- Job: holds the idle pivot of a swinging guide on an underwater thruster.
- Datum: centre of the block's foot on its base plate; X points outward along the pivot.
- Pivot shaft: 8 mm, along X, 33 mm above the plate.
- Bearings: two flanged ball bearings, 8 × 16 × 5 mm, with flanges of 18 × 1.1 mm that face each other.
- Guide: its boss is 20.7 mm long, centred on the datum, and swings 20° each way. Its lowest corner passes 11.5 mm from the shaft's axis.
- Base plate: M5 screws come up through it at X = ±8 mm; 4 mm dowels stand 6 mm proud at 8 mm to either side. Round each screw, a 7 × 1.5 mm O-ring in a groove of the plate seals against the block's foot.
- Load: about 120 N across the inner bearing, 85 N across the outer, 50 N along the shaft.
- Sea water to 20 m; the base plate is bonded to the vehicle's anodes, which also protect the bare block beside its stainless bearings and dowels; 20 pieces a year.

A fork with a bearing in each cheek carries the guide on both sides. The gap is 23 mm: the 20.7 mm boss, two 1.1 mm flanges and 0.1 mm of play. The cheeks are 4 mm thick, as a 5 mm bearing less its flange needs 3.9 mm. The fork's floor lies 19.5 mm up, 2 mm under the boss's lowest corner.

The block is milled from 6061-T6, and both seats are bored in one line, at 15.99 mm to grip the bearings lightly. At these loads stiffness and alignment matter more than strength. The thinnest wall is the 1 mm left above each seat by the 42 mm height; at the outer face, the chamfers of seat and top edge thin it to 0.3 mm.

Two blind M5 threads, 13.5 mm deep, take the screws from below, and two 4.03 mm holes slip over the dowels, so the block can come off and return to its place.

The part in FreeCAD (millimetres):

```python
"""Pivot block. +X points outward. The bearings go in from the fork's side of each cheek."""

import FreeCAD as App
import Part
from FreeCAD import Vector

PITCH = {2.5: 0.45, 3: 0.5, 4: 0.7, 5: 0.8, 6: 1}
CORE = {2.5: 2.05, 3: 2.5, 4: 3.3, 5: 4.2, 6: 5}
LEAD_IN = 0.3
DOWEL_D = 4
TIGHT = 0.01  # seats that grip a bearing are so much under size
DOWEL_SLIP = 4.03
PIVOT_H = 33
BLOCK_L = 31
BLOCK_W = 24
BLOCK_H = 42
FORK_GAP, FORK_FLOOR, BLOCK_EDGE, BLOCK_TOP_EDGE = 23, 19.5, 0.6, 0.4
BLOCK_SCREWS = [(-8, 0), (8, 0)]
BLOCK_DOWELS = [(0, -8), (0, 8)]
BLOCK_THREAD = 13.5
BLOCK_DOWEL_HOLE = 6.5
PIVOT_BEARING_D = 16
PIVOT_SEAT = PIVOT_BEARING_D - TIGHT


def drilled(m, thread):
    """How deep the core hole goes under a blind thread."""
    return thread + 1.5 * PITCH[m] + 0.1


def tap(m, thread, mouth, inward):
    """A blind tapped hole from mouth, along inward."""
    return [
        Part.makeCylinder(m / 2, thread, mouth, inward),
        Part.makeCylinder(CORE[m] / 2, drilled(m, thread), mouth, inward),
    ]


def lead_in(d, mouth, inward, size=LEAD_IN):
    """The chamfer at the mouth of a bore."""
    return Part.makeCone(d / 2 + size, d / 2, size, mouth, inward)


inner_seat = PIVOT_SEAT

block = Part.makeBox(BLOCK_L, BLOCK_W, BLOCK_H, Vector(-BLOCK_L / 2, -BLOCK_W / 2, 0))
upright = [e for e in block.Edges if abs(e.BoundBox.ZLength - BLOCK_H) < 0.01]
block = block.makeChamfer(BLOCK_EDGE, upright)

# The fork, seen from the front
x, gap = BLOCK_L / 2, FORK_GAP / 2
outline = [
    (-x, 0),
    (x, 0),
    (x, BLOCK_H - BLOCK_TOP_EDGE),
    (x - BLOCK_TOP_EDGE, BLOCK_H),
    (gap, BLOCK_H),
    (gap, FORK_FLOOR),
    (-gap, FORK_FLOOR),
    (-gap, BLOCK_H),
    (-x + BLOCK_TOP_EDGE, BLOCK_H),
    (-x, BLOCK_H - BLOCK_TOP_EDGE),
    (-x, 0),
]
profile = Part.makePolygon([Vector(px, -BLOCK_W / 2, pz) for px, pz in outline])
block = block.common(Part.Face(profile).extrude(Vector(0, BLOCK_W, 0)))

for s, seat in ((-1, inner_seat), (1, PIVOT_SEAT)):
    inside = Vector(s * FORK_GAP / 2, 0, PIVOT_H)
    outside = Vector(s * BLOCK_L / 2, 0, PIVOT_H)
    outward = Vector(s, 0, 0)
    block = block.cut(Part.makeCylinder(seat / 2, BLOCK_L - FORK_GAP, inside, outward))
    block = block.cut(lead_in(seat, inside, outward))
    block = block.cut(lead_in(seat, outside, -outward))

up = Vector(0, 0, 1)
for px, py in BLOCK_SCREWS:
    for tool in tap(5, BLOCK_THREAD, Vector(px, py, 0), up):
        block = block.cut(tool)
for px, py in BLOCK_DOWELS:
    mouth = Vector(px, py, 0)
    block = block.cut(Part.makeCylinder(DOWEL_SLIP / 2, BLOCK_DOWEL_HOLE, mouth, up))
    block = block.cut(lead_in(DOWEL_D, mouth, up))

result = block.removeSplitter()
Part.show(result)
```
